Lower half of a barrel-shaped dog toy hung between two wheels; 100,000 a year. Datum: middle of the wheel axis, x along it, z up, mm.

- Upper half: meets at z 0; 111 long, radius 41.5 at the waist, 44.2 at the ends. Four 2.6 × 10 tapping screws from below, x ±48.4, y ±37.7.
- Drives: 12.2 noses on the axis and 4 pegs at y ±12 cross the ends; 11 tails rest at x ±27 to 28.
- Three AA cells along x, pitch 15.3, z −28.4. Pips 5.5 at most, minus faces 7 at least; a reversed cell must not connect.
- Contacts: 0.4 strip at x ±27.
- Door: 58 × 46.6, with a tab 17 wide out to x −45.5 for an M3 screw at x −36; two tongues 8 wide, y ±16.5, reach under the skin to x 31.
- Button: 12 across, x 40.5. Board above, z −34.5, two 2.2 screws; a bite pushes it up with 100 N.
- Food tub: radius 37.4, floor z −19.
- Outlet: 13.6 × 25 on the seam, toward −y. A curved slider behind it, 24.8 wide, radius 37.6 to 39.2, sets the opening.
- Leads: 1 across; they pass the cell bay at y 26 to 29 and cross its top at x ±25.6.

One piece has to be skin, battery box and chassis, and 100,000 a year pays for the mould that combines them. I use ABS with a 2.2 mm wall. The skin's outside, the cell bay and the screw wells face downward; board bosses, cradles and ribs open upward, so the tool parts simply.

The 5.8 mm screw wells stop 2.5 mm below the seam. A 10 mm screw then has 7.5 mm left for the upper half. A lip 1.05 mm thick rises 1 mm above the seam to locate that half, and gives way where the tub and drives cross it.

In the bay, shoulders stand in front of each contact. At a plus end they are 6.2 mm apart: a 5.5 mm pip passes, a 7 mm minus face doesn't. Plus and minus are moulded into the floor.

The bite puts 50 N on each board screw, so these screws get full-depth bosses 4.8 mm across, standing on the skin.

CAD program (CadQuery, mm):

```python
"""Lower shell."""

from math import atan, copysign, cos, pi, radians, sin, sqrt, tan
import cadquery as cq

DRAFT = 0.7
PLAY = 0.2  # between mouldings that slide
RIB = 1.4  # inside the shells
WAIST_R, END_R, HALF_LENGTH, WALL, END_FILLET = 41.5, 44.2, 55.5, 2.2, 1
REVEAL, LIP_H, LIP_OUT, LIP_IN = 0.3, 1, 1.1, 2.15  # lapped seam
WELL_X, WELL_Y, WELL_D, WELL_FLOOR, WELL_LIP = 48.4, 37.7, 5.8, 2.5, 13.6
WELLS = [(i * WELL_X, j * WELL_Y) for i in (1, -1) for j in (1, -1)]
SHELL_SCREW = (2.6, 10, 4.9, 2.16)  # thread, length, head, head height
SMALL_PILOT = 1.75
SMALL_BOSS = 4.8
WINDOW_W, WINDOW_H, WINDOW_FLARE = 13.6, 25, 1.3
TUB_R = 37.4
TUB_HALF = 23.7
TUB_FLOOR = -19
TUB_CORNER = 3.3
SLIDER_HALF = 12.4
CELL_PITCH = 15.3
CELLS = [(CELL_PITCH, -1), (0, 1), (-CELL_PITCH, -1)]  # y, and the way along x that the plus end points
BAY_HALF_L, BAY_HALF_W, BAY_FLOOR, BAY_T, BAY_END_T = 27.35, 22.8, -21, 1.6, 1.4
DOOR_L, DOOR_W, DOOR_T, DOOR_GAP, TAB_W, TAB_END = 58, 46.6, 1.8, 0.25, 17, -45.5  # its bed ends beyond the bay's end wall, so that the core behind the tongues draws straight out
TONGUE_W, TONGUE_Y, TONGUE_END, TONGUE_T, TONGUE_SKIN = 8, 16.5, 31, 1.3, 1.2
DOOR_SCREW_X = -36
DOOR_BOSS_Z = -38.6
INSERT_D = 4
INSERT_L = 4
KEEPER_T = 0.5
INSERT_AT = DOOR_BOSS_Z + KEEPER_T
STRIP_T = 0.4
TANG_W = 3
TANG_R = 0.4
LUG_X = 4.8
DIVIDER_T, SLOT_W, SLOT_H, SHOULDER_T = 1.1, 0.9, 8.5, 1.05
PLUS_GAP, MINUS_GAP = 6.2, 10.4  # the shoulders at a plus end pass the pip (5.5 at most) and stop a minus end (7 at least)
MARK_X, MARK_L, MARK_W, MARK_DEEP = 18, 6, 1.2, 0.3  # plus and minus in the floor
PLATE_X = BAY_HALF_L - STRIP_T
TERMINAL_W = BAY_HALF_W - CELL_PITCH / 2 - DIVIDER_T / 2
BRIDGE_W = TERMINAL_W + CELL_PITCH
TERMINAL_Y, BRIDGE_Y = BAY_HALF_W - TERMINAL_W / 2, BRIDGE_W / 2 - BAY_HALF_W
BRIDGE_TANG_Y = BRIDGE_Y - CELL_PITCH / 2
BUTTON_X = 40.5
BUTTON_D = 12
BUTTON_SEAT = -39.4
BOARD_X = 42
BOARD_Z = -34.5
BOARD_HOLES = [(BUTTON_X - BOARD_X + i * 5.8, i * 8.5) for i in (1, -1)]  # from the board's middle, with the switch midway between them
BOARD_RESTS = [(-9.5, 8), (4.8, -13)]
PEG_D = 4
PEG_Y = 12
NOSE_D = 12.2
TAIL_D = 11


def post(d, start, end, draft=DRAFT):
    """A round post or hole on the z axis, d across at start and widening by the draft toward end."""
    height = abs(end - start)
    far = d + 2 * height * tan(radians(draft))
    base, way = cq.Vector(0, 0, start), cq.Vector(0, 0, end - start)
    if draft:
        return cq.Workplane(obj=cq.Solid.makeCone(d / 2, far / 2, height, base, way))
    return cq.Workplane(obj=cq.Solid.makeCylinder(d / 2, height, base, way))


def block(xs, ys, start, end, draft=DRAFT):
    """A block, rib or pocket that spans xs and ys at start and widens by the draft toward end."""
    grow = abs(end - start) * tan(radians(draft))
    (x0, x1), (y0, y1) = sorted(xs), sorted(ys)
    near, far = [
        [cq.Vector(x0 - g, y0 - g, z), cq.Vector(x1 + g, y0 - g, z), cq.Vector(x1 + g, y1 + g, z), cq.Vector(x0 - g, y1 + g, z)]
        for g, z in ((0, start), (grow, end))
    ]
    sides = [[near[i - 1], near[i], far[i], far[i - 1]] for i in range(4)]
    faces = [cq.Face.makeFromWires(cq.Wire.makePolygon(points, close=True)) for points in (near, far, *sides)]
    return cq.Workplane(obj=cq.Solid.makeSolid(cq.Shell.makeShell(faces)))


def both(half):
    return -half, half


def barrel_r(x):
    return WAIST_R + (END_R - WAIST_R) * (x / HALF_LENGTH) ** 2


def plan(inset, half_length, corner):
    """The barrel's outline at the seam, inset from the skin."""
    edge, waist = barrel_r(half_length) - inset, WAIST_R - inset
    bow = (edge - waist) / half_length**2
    # each corner's arc leaves the long side at x, y and meets the end at end_y
    x = half_length - corner
    for _ in range(10):
        lean = atan(2 * bow * x)
        x = half_length - corner - corner * sin(lean)
    y = waist + bow * x**2
    end_y = y - corner * cos(lean)
    middle = pi / 4 + lean / 2
    mid_x, mid_y = half_length - corner + corner * cos(middle), end_y + corner * sin(middle)
    return (
        cq.Workplane(origin=(0, 0, -REVEAL))
        .moveTo(-x, -y)
        .bezier([(0, y - 2 * waist), (x, -y)], includeCurrent=True)
        .threePointArc((mid_x, -mid_y), (half_length, -end_y))
        .lineTo(half_length, end_y)
        .threePointArc((mid_x, mid_y), (x, y))
        .bezier([(0, 2 * waist - y), (-x, y)], includeCurrent=True)
        .threePointArc((-mid_x, mid_y), (-half_length, end_y))
        .lineTo(-half_length, -end_y)
        .threePointArc((-mid_x, -mid_y), (-x, -y))
        .close()
    )


def barrel(inset, side):
    """The upper (1) or lower (-1) half of the barrel as a solid, inset from the skin, with drafted ends."""
    end, length = HALF_LENGTH - inset, HALF_LENGTH + 1
    edge, waist = barrel_r(length) - inset, WAIST_R - inset
    half = (
        cq.Workplane()
        .moveTo(-length, 0)
        .lineTo(length, 0)
        .lineTo(length, edge)
        .bezier([(0, 2 * waist - edge), (-length, edge)], includeCurrent=True)
        .close()
        .revolve(180, (0, 0, 0), (1, 0, 0))
        .intersect(block(both(end), both(60), 0, 50, -DRAFT))
        .edges()
        .filter(lambda e: e.BoundingBox().zmax > 30 and e.BoundingBox().xlen < 2)
        .fillet(END_FILLET)
    )
    return half if side > 0 else half.rotate((0, 0, 0), (1, 0, 0), 180)


def roller(r, half):
    """A cylinder on the axle."""
    return cq.Workplane("YZ", origin=(-half, 0, 0)).circle(r).extrude(2 * half)


def window():
    """The oval outlet window, flared toward the outside."""
    sections = [
        cq.Workplane("XZ", origin=(0, -depth, 0)).slot2D(WINDOW_H + 2 * flare, WINDOW_W + 2 * flare, 90).val()
        for depth, flare in ((WAIST_R - 6, 0), (WAIST_R - WALL - 0.6, 0), (WAIST_R + 0.2, WINDOW_FLARE + 0.3))
    ]
    return cq.Workplane(obj=cq.Solid.makeLoft(sections, True))


def drive_seats():
    """The holes across the seam for the gearcases' noses and pegs."""
    return (
        cq.Workplane("YZ", origin=(HALF_LENGTH - WALL - 1, 0, 0))
        .circle((NOSE_D + PLAY) / 2)
        .pushPoints([(y, 0) for y in both(PEG_Y)])
        .circle((PEG_D + PLAY) / 2)
        .extrude(WALL + 2)
        .mirror("YZ", union=True)
    )


def tub_section(grow):
    """The hopper's outside below the seam, grown, as a bar along the axle."""
    r, floor = TUB_R + grow, TUB_FLOOR - grow
    half_floor = sqrt(r**2 - floor**2)
    return (
        cq.Workplane("YZ", origin=(-TUB_HALF, 0, 0))
        .moveTo(-half_floor, floor)
        .threePointArc((0, r), (half_floor, floor))
        .close()
        .extrude(2 * TUB_HALF)
        .edges("|X and <Z")
        .fillet(TUB_CORNER + grow)
    )


def door_prism(gap):
    tab = cq.Workplane(origin=(TAB_END / 2, 0, 0)).slot2D(-TAB_END + 2 * gap, TAB_W + 2 * gap).extrude(-50)
    return cq.Workplane().rect(DOOR_L + 2 * gap, DOOR_W + 2 * gap).extrude(-50).edges("|Z").fillet(2 + gap).union(tab)


def tongue_ways():
    """Where the door's tongues pass under the skin."""
    return [block((BAY_HALF_L - 1, TONGUE_END + 0.5), (y - TONGUE_W / 2 - 0.3, y + TONGUE_W / 2 + 0.3), -30, -45, 0) for y in both(TONGUE_Y)]


def door_recess():
    """The bed of the door, with the pocket for its boss."""
    return [door_prism(DOOR_GAP).cut(barrel(DOOR_T, -1)), post(9.2, INSERT_AT, -45).translate((DOOR_SCREW_X, 0, 0))]


def well_lands():
    """Blunts the skin's edge where each screw well runs out of it."""
    return [post(WELL_D - 0.6, -WELL_LIP, -35, 0.55).translate((x, y + copysign(1.3, y), 0)) for x, y in WELLS]


def button_hole():
    return post(BUTTON_D + 0.3, BUTTON_SEAT, -45).translate((BUTTON_X, 0, 0))


def bay_pocket():
    return block(both(BAY_HALF_L), both(BAY_HALF_W), BAY_FLOOR, -45, 0.55)


def bay_ribs(end):
    """The shoulders that hold the contacts in their slots at one end of the bay, and one divider."""
    back, front, tip = end * (BAY_HALF_L - SLOT_W), end * (BAY_HALF_L - SLOT_W - SHOULDER_T), BAY_FLOOR - SLOT_H
    y, root = end * CELL_PITCH / 2, BAY_FLOOR + 0.5
    ribs = block((front, back), both(BAY_HALF_W + 0.6), tip, root, 0.55)
    for middle, way in CELLS:
        gap = PLUS_GAP if way == end else MINUS_GAP
        ribs = ribs.cut(block(both(BAY_HALF_L), (middle - gap / 2, middle + gap / 2), tip, root, -0.55))
    return (
        ribs
        .union(block((back - end * 0.4, end * (BAY_HALF_L + 0.6)), (y - DIVIDER_T / 2 + 0.1, y + DIVIDER_T / 2 - 0.1), tip, root, 0.55))
        .union(block(both(BAY_HALF_L - 1.6), (y - RIB / 2, y + RIB / 2), BAY_FLOOR - 4.5, root, 0.55))
    )


def polarity_marks():
    """A plus and a minus under each cell."""
    uprights = [(x, y) for y, _ in CELLS for x in both(MARK_X)]
    bars = [(way * MARK_X, y) for y, way in CELLS]
    marks = cq.Workplane(origin=(0, 0, BAY_FLOOR)).pushPoints(uprights).rect(MARK_W, MARK_L).extrude(MARK_DEEP)
    return marks.union(cq.Workplane(origin=(0, 0, BAY_FLOOR)).pushPoints(bars).rect(MARK_L, MARK_W).extrude(MARK_DEEP))


skin, inside = barrel(0, -1), barrel(1, -1)
bay_top = BAY_FLOOR + BAY_T
shell = skin.cut(barrel(WALL, -1)).cut(block(both(60), both(60), -REVEAL, 5, 0))

# lip of the seam, outlet, seats of the drives
lip = plan(LIP_OUT, HALF_LENGTH - LIP_OUT, 1.2).extrude(REVEAL + LIP_H)
lip = lip.cut(plan(LIP_IN, HALF_LENGTH - LIP_IN, 0.4).extrude(REVEAL + LIP_H))
shell = shell.union(lip)
shell = shell.cut(block(both(WINDOW_W / 2 + 1), (-45, -30), -REVEAL, 5, 0))
shell = shell.cut(block(both(60), both(PEG_Y + PEG_D), -REVEAL, 5, 0))
# the hopper's rim takes the lip's place, except at the slider
shell = shell.cut(block(both(TUB_HALF), both(45), -REVEAL, 5, 0).cut(block(both(SLIDER_HALF), (-45, -30), -1, 5, 0)))
shell = shell.cut(window()).cut(drive_seats())

# screw wells
for x, y in WELLS:
    shell = (
        shell
        .union(post(WELL_D + 2.6, -REVEAL, -35).translate((x, y, 0)).intersect(inside))
        .union(block((x, x * 1.2), (y - 2.6, y + 2.6), -REVEAL, -35).intersect(inside))
        .union(block((x - 2.6, x + 2.6), (y, y * 1.2), -REVEAL, -35).intersect(inside))
        .union(block((x, x * 1.2), (y, y * 1.2), -REVEAL, -35).intersect(inside))
        .union(post(5.6, 0, -1).translate((x, y, 0)))
        .cut(post(WELL_D, -WELL_FLOOR, -35, 0.55).translate((x, y, 0)))
        .cut(post(SHELL_SCREW[0] + 0.4, 1, -WELL_FLOOR - 1, 0).translate((x, y, 0)))
    )
for land in well_lands():
    shell = shell.cut(land)

# cell bay, with the ledge for the door
ledge = door_prism(DOOR_GAP + 1.7).intersect(inside).cut(barrel(DOOR_T + 1.9, -1))
for way in tongue_ways():
    ledge = ledge.cut(way)
shell = shell.union(ledge)
shell = shell.union(block(both(BAY_HALF_L + BAY_END_T), both(BAY_HALF_W + BAY_T), bay_top, -45, 0.55).intersect(inside))
shell = shell.union(post(2 * INSERT_D + 0.4, INSERT_AT + INSERT_L + 1, INSERT_AT + 1).translate((DOOR_SCREW_X, 0, 0)))
shell = shell.union(post(12.4, INSERT_AT + 1.6, DOOR_BOSS_Z - 1.2).translate((DOOR_SCREW_X, 0, 0)))
shell = shell.cut(bay_pocket())
for recess in door_recess():
    shell = shell.cut(recess)
tongue_outside, tongue_inside = barrel(TONGUE_SKIN, -1), barrel(TONGUE_SKIN + TONGUE_T + 0.7, -1)
for way in tongue_ways():
    shell = shell.cut(way.intersect(tongue_outside).cut(tongue_inside))
for end in (1, -1):
    shell = shell.union(bay_ribs(end))
    for first, last in ((TERMINAL_Y, TERMINAL_Y + LUG_X), (BRIDGE_TANG_Y, BRIDGE_TANG_Y)):
        ys = (end * (first - TANG_W / 2 - PLAY), end * (last + TANG_W / 2 + PLAY))
        shell = shell.cut(block((end * (PLATE_X - TANG_R), end * BAY_HALF_L), ys, BAY_FLOOR, bay_top + 1, 0))
shell = shell.cut(polarity_marks())
# hole for the insert of the door's screw
shell = shell.cut(post(INSERT_D, INSERT_AT + INSERT_L + 2, INSERT_AT - 1, 0).translate((DOOR_SCREW_X, 0, 0)))

# power button and board
shell = shell.union(post(BUTTON_D + 3.6, BUTTON_SEAT, -45).translate((BUTTON_X, 0, 0)).intersect(inside))
shell = shell.cut(button_hole())
for x, y in BOARD_HOLES:
    shell = shell.union(post(SMALL_BOSS, BOARD_Z, -45).translate((BOARD_X + x, y, 0)).intersect(inside))
    shell = shell.cut(post(SMALL_PILOT - 0.05, BOARD_Z - 5.9, BOARD_Z + 1, 0.55).translate((BOARD_X + x, y, 0)))
for x, y in BOARD_RESTS:
    shell = shell.union(block(both(RIB / 2), both(2), BOARD_Z, -45).translate((BOARD_X + x, y, 0)).intersect(inside))

# the slider's guides reach to the hopper and the bay, and shut its pocket off from the electrics
for side in (1, -1):
    guide = block((side * (SLIDER_HALF + 0.5), side * (SLIDER_HALF + 0.5 + RIB)), (-45, -BAY_HALF_W - 1.3), -REVEAL, -35, 0.55)
    shell = shell.union(guide.intersect(inside).cut(tub_section(PLAY)))
shell = shell.union(block(both(SLIDER_HALF + 1.2), (-BAY_HALF_W - BAY_T + 0.1, -BAY_HALF_W), TUB_FLOOR - PLAY, bay_top - 0.5))

# cradles for the gearcases' tails, fences and combs for the wires
for side in (1, -1):
    shell = (
        shell
        .union(block((side * (BAY_HALF_L + 0.9 - RIB), side * (BAY_HALF_L + 0.9)), both(8.5), -1, bay_top - 0.5, 0.55))
        .union(block((side * (TUB_HALF - 0.5), side * (TUB_HALF + 0.8)), both(11), bay_top + 2.4, bay_top - 0.5, 0.55))
        .union(block((side * 11.4, side * (11.4 + RIB)), (BAY_HALF_W + 1, 45), -21.5, -35).intersect(inside))
        .cut(block((side * 10, side * 14), (25.8, 29.4), -24.5, -20, 0))
    )
shell = shell.cut(roller((TAIL_D + PLAY) / 2, 30))

result = shell
```
